Each jaw of a rover's gripper swings when a sliding nut pulls or pushes it. Four identical parts, two to a jaw, connect the nut with the jaws.

- Each joins two pins of 4.95 mm diameter, 40 mm apart: one through the nut, one through the jaw.
- Measured from the hand's middle plane, the nut's side lies at 15.3 mm and the inside of the jaw's side plate at 19 mm. The part moves between them. The nut's pin has a head and a clip, 37.2 mm apart, which hold the nut and one part on either side of it.
- A block inside the jaw begins 12 mm beyond the jaw's pin.
- The nut pulls with up to 1,400 N. With the jaws wide open the parts then stand 70° to its path.
- It swings about 45° on the nut's pin at every stroke, in sand and without regular greasing.
- Needed: four a year.

The steep angle multiplies the pull. Half of 1,400 N goes to each jaw, and 700 / cos 70.3° shared by two links makes about 1.04 kN in each.

A straight, round-ended bar carries it. It is 11 mm wide and 3 mm thick, so beside a plain 5 mm hole 18 mm² would remain: 58 MPa. The pin would press on such a hole with 70 MPa. Both are low for 7075 under a load at rest.

But the hole also turns on the pin, dry and in sand, and there bare aluminium galls and wears: with plain holes the link wouldn't keep its fit. So both holes are 7 mm H7, for dry bushes of bronze lined with PTFE, 5 mm in bore, 7 mm outside and cut to 3 mm long. They bear 69 MPa, about half of what such bushes take in slow motion. Beside them 12 mm² of the link remains: 87 MPa, still low.

Of the 3.7 mm between nut and jaw plate the link fills 3. On the nut's pin there is less room: 37.2 mm less the nut's 30.6 and two links of 3 leaves 0.6 mm, or 0.3 mm a link, for sand to fall through. Its end reaches 5.5 mm past the pin, well short of the block.

The laser cuts the outline. The holes are then reamed, since their fit decides how much the jaws rattle. Tumbling takes off the sharp edges, and the bushes are pressed in last.

The model, in FreeCAD:

```python
"""Jaw link. The origin is the middle of one hole, at half the thickness; z = 0 lies 17 mm from the hand's middle plane."""

import FreeCAD as App
import Part
from FreeCAD import Vector

BUSH_HOLE = 7  # reamed H7 for a dry bush, 5 in bore and 3 long
JAW_T = 3
LINK_L = 40
LINK_W = 11


def make_jaw_link():
    r = LINK_W / 2
    z = -JAW_T / 2
    outline = Part.Wire([
        Part.LineSegment(Vector(0, -r, z), Vector(LINK_L, -r, z)).toShape(),
        Part.Arc(Vector(LINK_L, -r, z), Vector(LINK_L + r, 0, z), Vector(LINK_L, r, z)).toShape(),
        Part.LineSegment(Vector(LINK_L, r, z), Vector(0, r, z)).toShape(),
        Part.Arc(Vector(0, r, z), Vector(-r, 0, z), Vector(0, -r, z)).toShape(),
    ])
    link = Part.Face(outline).extrude(Vector(0, 0, JAW_T))
    for x in (0, LINK_L):
        link = link.cut(Part.makeCylinder(BUSH_HOLE / 2, JAW_T + 2, Vector(x, 0, z - 1)))
    return link


result = make_jaw_link()
Part.show(result)
```
